This is the housing of a small quarter-turn vacuum valve that stands between a manifold tube below and a cup above. Datum: the valve's centre, flow vertical, plug axis front to back.

- Tube and cup each have a taper-threaded 1/4 NPT port, tapped 12.5 mm deep with a 15 mm countersink. Thread engagement is 10 mm.
- The plug is 11.92 mm in diameter with a 5 mm cross hole. It enters from behind. Its collar and its circlip stand 18.15 mm apart and locate on the housing.
- The plug carries two O-rings: one seals the bore 6.9 mm behind centre; the other, 6 mm bore and 1.5 mm cord, slides over the lower port and closes round it.
- The front seal, an 11.5 × 1.5 mm O-ring, belongs to the housing, 6.9 mm ahead of centre.
- A 2 × 8 mm grooved pin must stand 3 mm out of the back face, 6.5 mm to the right, seen from the front, and 6.5 mm below centre, to stop the plug.

It sees 80 kPa of vacuum, water, ethanol and 121 °C steam. We need 4,000 a year.

I turn the housing from 18 mm square brass C360 bar, which cuts cleanly and leaves flats for a spanner. It is plated against water and steam. The bar's width also sets the plug's end play: 18.15 − 18 = 0.15 mm.

The middle is 21 mm high. A taper nipple 13.5 mm long stands on each end, 10 mm to screw in and 3.5 mm in sight, so the last turn can be used to point the valve.

The cross bore is 12 mm, with a 0.5 mm lead-in at the back where the plug's rings enter. Both 5 mm port edges are rounded by 0.2 mm, so the sliding ring is not cut. The front groove is 14.4 mm in diameter and 2 mm wide. It leaves 1.24 mm for the 1.5 mm cord, a 17% squeeze, and 1.8 mm of wall outside it. The stop hole is drilled 5 mm deep, which leaves 3 mm of the pin standing out.

The part in build123d (millimetres):

```python
"""Valve body."""

import math
from build123d import *

NPT_D = 13.5
NPT_TIP_D = 13.25
NPT_TAPER = 1 / 16
THREAD_IN = 10
THREAD_SHOWN = 3.5
THREAD_CHAMFER = 1.2
NIPPLE = THREAD_IN + THREAD_SHOWN
DRILL_POINT = 118
BODY_W, BODY_H, CORNER_ANGLE = 18, 21, 30
PLUG_D = 12
PASSAGE = 5
LEAD_IN = 0.5
RING_GROOVE = 2
RING_AT = 6.9
FRONT_GROOVE_D = 14.4
PORT_EDGE = 0.2
STOP_D = 2
STOP_AT = 6.5
STOP_DRILLED = 5


def tan(degrees):
    return math.tan(math.radians(degrees))


def outline(points):
    """A face from corners (x, y) or (x, y, radius)."""
    with BuildSketch() as face:
        Polygon(*[p[:2] for p in points], align=None)
        for x, y, radius in (p for p in points if len(p) == 3):
            fillet(face.vertices().sort_by_distance((x, y, 0))[0], radius)
    return face.sketch


def turned(points):
    """A solid of revolution about z from corners (r, z) or (r, z, radius)."""
    with BuildPart() as solid:
        with BuildSketch(Plane.XZ):
            add(outline(points))
        revolve(axis=Axis.Z)
    return solid.part


def drilled(d, depth):
    """The room that a twist drill leaves, from z = 0 downward."""
    return turned([(0, 0), (0, -depth - d / 2 / tan(DRILL_POINT / 2)), (d / 2, -depth), (d / 2, 0)])


def nipple_profile():
    """(r, z) of a 1/4 NPT nipple's crests, from its tip at z = 0 back to its shoulder."""
    tip = (NPT_TIP_D + NPT_TAPER * THREAD_CHAMFER) / 2
    return [(tip - THREAD_CHAMFER, 0), (tip, -THREAD_CHAMFER), (NPT_D / 2, (NPT_TIP_D - NPT_D) / NPT_TAPER), (NPT_D / 2, -NIPPLE)]


def valve_blank(across, length):
    """What turning leaves of a bar: bevelled corners, and a nipple at each end."""
    end = length / 2 + NIPPLE
    half = [(across, length / 2 - across / 2 * tan(CORNER_ANGLE)), (across / 2, length / 2), *[(r, end + z) for r, z in reversed(nipple_profile())], (0, end)]
    return turned(half + [(x, -z) for x, z in reversed(half)])


face, r = BODY_W / 2, PLUG_D / 2
with BuildPart() as body:
    Box(BODY_W, BODY_W, BODY_H + 2 * NIPPLE)
    add(valve_blank(BODY_W, BODY_H), mode=Mode.INTERSECT)
    Hole(PASSAGE / 2)
    add(turned([(0, -face), (r, -face), (r, face - LEAD_IN / tan(30)), (r + LEAD_IN, face), (0, face)]), rotation=(-90, 0, 0), mode=Mode.SUBTRACT)
    fillet([e for e in body.edges(Select.LAST) if abs(e.center().Y) < PASSAGE], PORT_EDGE)
    with Locations((0, -RING_AT, 0)):
        Cylinder(FRONT_GROOVE_D / 2, RING_GROOVE, rotation=(90, 0, 0), mode=Mode.SUBTRACT)
    with Locations(Location((STOP_AT, face, -STOP_AT), (-90, 0, 0))):
        add(drilled(STOP_D, STOP_DRILLED), mode=Mode.SUBTRACT)

result = body.part
```
